This is the shell of an outdoor control cabinet for a boiler's burners, sealed to IP65. Its datum is the middle of its back, which lies on a steel plate with four M8 threads at 259 mm to either side and 120 mm above and below. The same bolts hold a wired mounting plate, 544 × 500 mm, that goes in from the front; its devices reach 160 mm forward and weigh about 5 kg. A separate floor plate of 600 × 200 × 5 mm, with its top 300 mm below the datum, is welded under the shell and brings in all cables; the door's seal meets its front edge. The door hinges on the left, presses a foam seal 24 mm wide against the shell, and is held by two M8 screws at 285 mm to the right, 200 mm above and below; their threads are in a 6 mm plate, welded behind the shell's lip. Twelve are needed each year.

Rain comes from above, so the roof should have no holes and few seams. I cut the shell from 2 mm S235 and fold back, sides and roof from one blank. In the shell itself, only the seams of the roof and its lip need welding. Bending suits 12 a year, because it needs no special tool.

The shell is 600 mm wide, 603 mm high and 200 mm deep, which leaves about 40 mm in front of the tallest devices for wires.

Lips turn inward, 25 mm wide at the sides and 27.5 mm at the top, as a flat seat for the 24 mm seal. They leave 550 mm between them, just enough for the 544 mm mounting plate.

The roof's lip is shorter than the roof, so the punch can pass between the side lips, and reliefs at its bends keep the corners from tearing. Reliefs 2 mm wide, and a roof that stops 2 mm short of the back, would leave gaps at its four corners, over 20 mm long at the back and 4 mm at the front, and let rain in. So the reliefs are slits 0.5 mm wide, like the seams, and the roof's corners reach the back's inner face. The welds close them all. The four 9 mm holes in the back need sealant. The two in the right lip lie under the seal, where water can follow the door's screws inside, so I ask the door's designer for an M8 sealing washer, 16 mm wide, under each screw's head. There is no vent, so the temperature inside must be measured.

The model, in FreeCAD:

```python
"""Cabinet. Back, sides, roof and the lips for the door's seal. The origin is at the top of the back, 300 mm above the brief's datum; Y runs forward and Z down. The roof's seams and reliefs are welded shut, and sealant closes the bolt holes in its back."""

import math

import FreeCAD as App
import Part
from FreeCAD import Vector

CABINET, CABINET_T, CABINET_LIP, CABINET_THREAD, CABINET_BOLT_AT, ROOF_SEAM = (600, 600, 200), 2, 25, 8, (259, 120), 0.5
LID_SCREW_AT = (285, 200)


def corners(u0, u1, v0, v1):
    return [(u0, v0), (u1, v0), (u1, v1), (u0, v1)]


def folded(points, thickness, radius, length):
    """Sheet along Z whose middle line runs through points, with that inner radius at each fold. The folds are square and turn left."""
    points = [Vector(u, v, 0) for u, v in points]
    ways = [(b - a).normalize() for a, b in zip(points, points[1:])]
    lefts = [Vector(-way.y, way.x, 0) for way in ways]
    sides, ends = [], []
    for offset, r in ((-thickness / 2, radius + thickness), (thickness / 2, radius)):
        start = points[0] + lefts[0] * offset
        end = points[-1] + lefts[-1] * offset
        ends.append((start, end))
        side = []
        for i in range(1, len(points) - 1):
            corner = points[i] + (lefts[i - 1] + lefts[i]) * offset
            a, b = corner - ways[i - 1] * r, corner + ways[i] * r
            middle = corner + (ways[i] - ways[i - 1]) * (r * (1 - math.sqrt(0.5)))
            side += [Part.LineSegment(start, a).toShape(), Part.Arc(a, middle, b).toShape()]
            start = b
        side.append(Part.LineSegment(start, end).toShape())
        sides.append(side)
    outer, inner = sides
    (outer_start, outer_end), (inner_start, inner_end) = ends
    first = Part.LineSegment(inner_start, outer_start).toShape()
    last = Part.LineSegment(outer_end, inner_end).toShape()
    outline = Part.Wire(outer + [last] + inner[::-1] + [first])
    return Part.Face(outline).extrude(Vector(0, 0, length))


def drilled(blank, places, d, depth):
    """The blank with a hole along Y at each place, half the depth to either side of it."""
    holes = [Part.makeCylinder(d / 2, depth, place - Vector(0, depth / 2, 0), Vector(0, 1, 0)) for place in places]
    return blank.cut(holes)


def mirrored(half):
    return [(-u, v) for u, v in reversed(half)] + half


CABINET_SIDE, CABINET_MIDDLE = (CABINET[0] - CABINET_T) / 2, CABINET_T / 2
CABINET_FOLDS = (mirrored([(CABINET_SIDE, CABINET_MIDDLE), (CABINET_SIDE, CABINET[2] - CABINET_MIDDLE), (CABINET[0] / 2 - CABINET_LIP, CABINET[2] - CABINET_MIDDLE)]),
                 CABINET_T, CABINET_T, CABINET[1])
ROOF_RELIEF, ROOF_Z = 2 * CABINET_T, -ROOF_SEAM - CABINET_MIDDLE
ROOF_FOLDS = ([(CABINET_MIDDLE, ROOF_RELIEF), (CABINET_MIDDLE, ROOF_Z), (CABINET[2] - CABINET_MIDDLE, ROOF_Z), (CABINET[2] - CABINET_MIDDLE, CABINET_LIP)],
              CABINET_T, CABINET_T, CABINET[0] - 2 * (CABINET_LIP + ROOF_SEAM))  # short enough for a punch that passes between the lips
ROOF_SHELL = App.Placement(Vector(-ROOF_FOLDS[-1] / 2, 0, 0),
                           App.Rotation(Vector(0, 1, 0), Vector(0, 0, 1), Vector(1, 0, 0), "ZXY"))

bolts = [Vector(u * CABINET_BOLT_AT[0], 0, CABINET[1] / 2 - v * CABINET_BOLT_AT[1]) for u, v in corners(-1, 1, -1, 1)]
screws = [Vector(LID_SCREW_AT[0], CABINET[2], CABINET[1] / 2 - side * LID_SCREW_AT[1]) for side in (-1, 1)]
reliefs = ROOF_FOLDS[-1] + 2 * ROOF_SEAM  # slits as narrow as the seams, so that the welds close them

shell = folded(*CABINET_FOLDS)
shell = shell.cut(Part.makeBox(reliefs, 2 * ROOF_RELIEF, ROOF_RELIEF, Vector(-reliefs / 2, -ROOF_RELIEF, 0)))

roof_top = -ROOF_SEAM - CABINET_T
# Beside the bend, the roof reaches the back's inner face
roof = Part.makeBox(CABINET[0], CABINET[2] - CABINET_T, CABINET_T, Vector(-CABINET[0] / 2, CABINET_T, roof_top))
for start in (0, CABINET[2] - ROOF_RELIEF):
    roof = roof.cut(Part.makeBox(reliefs, ROOF_RELIEF, CABINET_T, Vector(-reliefs / 2, start, roof_top)))

roof_folded = folded(*ROOF_FOLDS)
roof_folded.Placement = ROOF_SHELL

part = shell.multiFuse([roof, roof_folded]).removeSplitter()

result = drilled(part, bolts + screws, CABINET_THREAD + 1, 4 * CABINET_T)
Part.show(result)
```
